A small tracked robot runs on two chains of identical links. Datum: the link's own pin axis, and the track's edge nearest the body.

- Pitch 7.7 mm under tension; each joint folds 18 degrees toward the wheels.
- Pin: 1.2 mm steel, with a gripping band 1.35 ±0.02 mm across and 3 mm long at the outer edge. It must stay put in one link and turn in the next.
- Sprocket teeth, 2 mm thick, enter at 1.8 to 3.8 and 29.8 to 31.8 mm from the edge. They drive on round surfaces of 1.8 mm radius about the pin.
- Wheel rims, 2 mm thick, run at 7.05 to 9.05 and 26.05 to 28.05 mm. The space between them is open for guiding the track.
- Pull 35 N; a wheel may press with 31 N.
- Grip on carpet and dry paths; grit and humidity.
- Width 60 mm at most.
- 312,000 a year.

At 312,000 a year this is a moulding, in PA6 for its toughness and wear on steel pins. The mould parts through the pin axes, and a side core from each edge forms the holes.

The link is 43 mm wide. Five knuckles hold the pin in 1.25 mm bores, and four turn on the next pin in 1.4 mm bores, with 0.24 mm between neighbours. The free bores sit at 7.6 mm, so the pin's 0.1 mm of radial play brings the taut pitch to 7.7. A snug bore held to +0.03/-0.04 always passes the shank, and the band still bites by 0.05 mm.

The weakest section is the web and ribs beside the knuckles that hold the pin, 10.8 x 1.2 + 6 x 0.9 x 1.5 = 21 mm², so a 35 N pull gives 1.7 MPa.

The web is open where the teeth enter. Two horns, 5 mm high with 4 degrees of draft, guide the wheels with 0.45 and 0.35 mm of clearance. A cross bar 3 mm below the pin axis grips the ground.

The model, in FreeCAD:

```python
"""Track link. x from the track's inner edge, y from its own pin to the next, z toward the wheels."""

import FreeCAD as App
import Part
from FreeCAD import Vector
from math import radians, tan

PITCH = 7.7
TRACK_W = 43
KNUCKLE_R, KNUCKLE_GAP, WEB_T, WEB_GAP = 1.8, 0.24, 1.2, 0.55
LANES = (0, 5.5, 10, 14.5, 19, 24, 28.7, 33.5, 38.5, TRACK_W)  # five snug knuckles, four free ones between them
GROUSER_H, GROUSER_W, GROUSER_T, GROUSER_NOTCH, GROUSER_RAMP = 3, 2.2, 1, 0.4, 3.5
RIB_W, RIB_H = 0.9, 1.5
RIB_FLARES = ((1.3, 1.7), (1.7, 1.7), (1.7, 0), (0, 1.7))  # each free knuckle's two ribs; none leans into a tooth's way
HORN_X, HORN_H, HORN_T, HORN_TIP, HORN_DRAFT = (10.6, 24.6), 5, 2.2, 1.4, 4
PIN_D = 1.2
SNUG_D = 1.25
FREE_D = 1.4
FREE_Y = PITCH - (FREE_D - PIN_D) / 2  # the free holes lie short by their play, so that the taut track has the sprocket's pitch

X_AXIS = Vector(1, 0, 0)


def lanes(first):
    """The knuckles' x ranges: 0 gives the five that carry the pin, 1 the four that turn on the next link's."""
    return [(a + KNUCKLE_GAP / 2 * (a > 0), b - KNUCKLE_GAP / 2 * (b < TRACK_W)) for a, b in zip(LANES[first::2], LANES[first + 1::2])]


def grouser_section(top):
    """The drafted cross bar under the snug knuckles, from the ground up to z = top."""
    half = KNUCKLE_R + (KNUCKLE_R - GROUSER_W / 2) * top / GROUSER_H
    return [(-GROUSER_W / 2, -GROUSER_H), (GROUSER_W / 2, -GROUSER_H), (half, top), (-half, top)]


WEB_NEAR, WEB_FAR = KNUCKLE_R + WEB_GAP, PITCH - KNUCKLE_R - WEB_GAP


def rib_outline(edge, inward, flare):
    """A tread rib, from a snug knuckle to the edge of a free one."""
    root = edge - inward * flare
    outer = [*([(root, 0)] if flare else []), (root, WEB_NEAR), (edge, WEB_FAR), (edge, PITCH)]
    return [*((x + inward * RIB_W, y) for x, y in outer), *outer[::-1]]


def prism(points, direction):
    """The closed polygon through the points, extruded."""
    return Part.Face(Part.makePolygon([*points, points[0]])).extrude(direction)


def plate(outline, bottom, top):
    """An outline in x and y, from z = bottom to z = top."""
    return prism([Vector(x, y, bottom) for x, y in outline], Vector(0, 0, top - bottom))


def bar_cut(outline):
    """An outline in x and z, cut across the whole bar."""
    return prism([Vector(x, -KNUCKLE_R, z) for x, z in outline], Vector(0, 2 * KNUCKLE_R, 0))


def horn_section(x, z, width, length):
    """A rectangle around the horn's axis."""
    y = PITCH / 2
    corners = [Vector(x + i * width / 2, y + j * length / 2, z) for i, j in ((-1, -1), (1, -1), (1, 1), (-1, 1))]
    return Part.makePolygon([*corners, corners[0]])


snug, free = lanes(0), lanes(1)
parts = []
for (a, b), (left, right) in zip(free, RIB_FLARES):
    parts.append(plate(rib_outline(a, 1, left), -RIB_H, WEB_T))
    parts.append(plate(rib_outline(b, -1, right), -RIB_H, WEB_T))

# the web, open where the sprocket's teeth enter
for (a, b), (left, right) in zip(free, RIB_FLARES):
    parts.append(plate([(a - left, WEB_NEAR), (b + right, WEB_NEAR), (b, WEB_FAR), (b, PITCH), (a, PITCH), (a, WEB_FAR)], 0, WEB_T))
for a, b in snug[1:3]:
    parts.append(plate([(a, 0), (b, 0), (b, WEB_NEAR), (b + KNUCKLE_GAP, WEB_FAR), (a - KNUCKLE_GAP, WEB_FAR), (a, WEB_NEAR)], 0, WEB_T))

for a, b in snug:
    corners = [Vector(a, y, z) for y, z in grouser_section(0)]
    sides = Part.makePolygon([corners[3], *corners[:3]])
    arc = Part.Arc(corners[2], Vector(a, 0, KNUCKLE_R), corners[3]).toShape()
    parts.append(Part.Face(Part.Wire([*sides.Edges, arc])).extrude(Vector(b - a, 0, 0)))
for a, b in free:
    centre = Vector(a, PITCH, 0)
    knuckle = Part.makeCylinder(KNUCKLE_R, b - a, centre, X_AXIS)
    knuckle.rotate(centre, X_AXIS, 70)  # puts the seam inside the web
    parts.append(knuckle)

parts.append(prism([Vector(0, y, z) for y, z in grouser_section(GROUSER_T - GROUSER_H)], Vector(TRACK_W, 0, 0)))

# the bar's ramped ends and its notches
cuts = [
    bar_cut([(0, -GROUSER_H), (GROUSER_RAMP, -GROUSER_H), (0, -KNUCKLE_R)]),
    bar_cut([(TRACK_W - GROUSER_RAMP, -GROUSER_H), (TRACK_W, -GROUSER_H), (TRACK_W, -KNUCKLE_R)]),
]
for a, b in snug[1:4]:
    start, end = a + RIB_W / 2, b - RIB_W / 2
    top = -GROUSER_H + GROUSER_NOTCH
    cuts.append(bar_cut([(start, -GROUSER_H), (end, -GROUSER_H), (end - GROUSER_NOTCH, top), (start + GROUSER_NOTCH, top)]))

for x in HORN_X:  # guide horns, which run between the wheel discs
    base = horn_section(x, WEB_T, HORN_T, WEB_FAR - WEB_NEAR)
    tip = horn_section(x, WEB_T + HORN_H, HORN_T - 2 * HORN_H * tan(radians(HORN_DRAFT)), HORN_TIP)
    parts.append(Part.makeLoft([base, tip], True, True))

cuts.append(Part.makeCylinder(SNUG_D / 2, TRACK_W, Vector(0, 0, 0), X_AXIS))
cuts.append(Part.makeCylinder(FREE_D / 2, TRACK_W, Vector(0, FREE_Y, 0), X_AXIS))

link = parts[0].multiFuse(parts[1:]).removeSplitter()
for tool in cuts:
    link = link.cut(tool)

result = link
Part.show(result)
```
